A pair of motorcycle footrest sets is shown on a dealer's counter, carried by a single upright column, and this part is what the column stands on. The column is 20 mm in diameter, with an M8 thread 16 mm deep up its axis from the lower end. The sets weigh about 1.5 kg, and their weight can lie 50 mm to one side of the column, along the foot's longer direction. A pedal may swing down to 25.5 mm above the counter, so the foot must stay under 25 mm high and within 150 x 120 mm. Nothing may stick out underneath. We need 600 a year.

The foot has to be heavy and wide enough to keep an off-centre load upright. A solid block of 6061-T6, 130 × 98 × 23 mm, weighs about 0.77 kg. With 1.5 kg hanging 50 mm off centre, the joint weight lies 1.5 × 50 / 2.27 = 33 mm from the middle, well inside the 65 mm half length.

It is milled from plate and anodised black. An M8 × 25 screw comes up from below through an 8.5 mm hole. Its 8 mm head sits in a counterbore 15 mm wide and 10 mm deep, so it stays 2 mm clear of the counter. The 13 mm of metal left above the head lets 12 mm of screw into the column, 1.5 diameters.

The top edge has a 5 mm chamfer. The corners are rounded to 5.5 mm, just more than the chamfer, so a small radius is left at the top corners.

CAD program (CadQuery, mm):

```python
"""Stand foot."""

import cadquery as cq

M8_CLEAR = 8.5
FOOT, FOOT_CHAMFER, FOOT_CORNER_R = (130, 98, 23), 5, 5.5
FOOT_BORE_D, FOOT_BORE_DEPTH = 15, 10

foot = (
    cq.Workplane("XY")
    .rect(*FOOT[:2])
    .extrude(FOOT[2])
    .edges("|Z")
    .fillet(FOOT_CORNER_R)
    .faces(">Z")
    .edges()
    .chamfer(FOOT_CHAMFER)
    .faces("<Z")
    .workplane(origin=(0, 0, 0))
    .cboreHole(M8_CLEAR, FOOT_BORE_D, FOOT_BORE_DEPTH)
)

result = foot
```
